Six push buttons in a row, 16 mm apart, free a robot's joints by hand in an emergency. Their 3.5 mm stems end 0.5 mm below the outer face of a steel panel, in 11 mm holes; a plastic guard with 13 mm finger holes lies over the panel, held 0.8 mm off it by 9 mm washers at (±53, ±15) from the row's centre. Something must keep water out of the button holes, yet let a finger work each button through it, on 2,000 robots a year.

One soft sheet over all six buttons seals them with a single edge, where six separate caps would need six.

Silicone stays soft in the cold and springs back after a press. At 1 mm thick in a 0.8 mm gap it is squeezed by up to a fifth between panel and guard, but only near the washers. Over the whole 1,190 mm² under the guard, a fifth would take about 240 N even at a soft 1 MPa, and less than 100 N bows the guard, 5 mm of acetal with its screws 106 mm apart, by 0.2 mm in the middle. The guard therefore only keeps the sheet in place, and the glue has to seal it. Inside each finger hole it is free, and has to give only 0.5 mm before it meets the stem.

The outer finger holes end 40 + 6.5 = 46.5 mm from the centre. A sheet of 100 × 20 mm therefore leaves 3.5 mm of glued edge beyond them, and the same above and below. Its corners, rounded to 4 mm, stay nearly 3 mm clear of the washers, so it needs no screw holes that could leak. It is cut from sheet on a steel-rule die and glued to the panel with silicone adhesive, as other glues hardly hold on silicone, in an unbroken coat round every button hole.

CAD program (build123d, mm):

```python
"""Button membrane."""

import math
from build123d import *

X = Vector(1, 0, 0)
Y = Vector(0, 1, 0)
MEMBRANE = (100, 20, 1)


def facing(point, up):
    """The plane through a point that looks along up."""
    up = Vector(up)
    return Plane(Vector(point), Y if abs(up.X) > 0.99 else X - up * up.X, up)


def spots(plane, points, height=0):
    return [plane.from_local_coords((u, v, height)) for u, v in points]


def rod(point, up, d, length, draft=0):
    if draft:
        return Solid.make_cone(d / 2, d / 2 - length * math.tan(math.radians(draft)), length, facing(point, up))
    return Solid.make_cylinder(d / 2, length, facing(point, up))


def pierced(points, d, plane=Plane.XY):
    """Holes that are cut or moulded with the piece."""
    add([rod(p, plane.z_dir, d, 60) for p in spots(plane, points, -30)], mode=Mode.SUBTRACT)


def plate(size, thick, corner, *holes):
    """A rounded rectangle; each group of holes is (points, diameter)."""
    with BuildPart() as sheet:
        with BuildSketch():
            RectangleRounded(*size, corner)
        extrude(amount=thick)
        for points, d in holes:
            pierced(points, d)
    return sheet.part


result = plate(MEMBRANE[:2], MEMBRANE[2], 4)
```
